Twelve of these are needed a year, to close the openings through which a fitter plugs in the wheel motors of a field robot.

- The opening is round, 116 across, in a flat steel face. The flat is 162 wide at that place.
- Six M5 threads lie on a 140 circle about the opening's centre, evenly spaced.
- A rubber ring, 116 inside, 160 outside and 2 thick, lies between face and hatch. It seals when squeezed to 1.7.
- The face works close to the ground, among clods, stones and wet soil, and is washed with a hose.
- The hatch carries no load from the machine, but must survive knocks.
- Any hatch must fit any opening, either way round.

A plain disc suits a round opening and a round seal, and has no corner for a clod to catch. It measures 160 across, the same as the rubber, and fits the 162 flat with 1 mm to spare on each side.

The material is S355, 3 mm thick, laser-cut and painted. The screws stand 70 mm apart round the circle, and over that short span the plate stays stiff enough to press the rubber evenly. The same thickness takes the knocks from stones.

The six holes are 5.5 across, for M5. They are evenly spaced and there is no other feature, so the disc can go on with either face out and in six positions. Nobody has to sort left from right. The flat shape needs no bending or machining.

CAD program (CadQuery, mm):

```python
"""Leg hatch."""

import cadquery as cq

WALL = 3
CLEAR = {3: 3.4, 5: 5.5, 6: 6.6, 8: 9, 10: 11, 12: 13.5, 16: 16.5}
HATCH_D = 160

thickness = WALL

hatch = (
    cq.Workplane("XY")
    .circle(HATCH_D / 2)
    .polarArray(140 / 2, 0, 360, 6)
    .circle(CLEAR[5] / 2)
    .extrude(thickness)
)

result = hatch
```
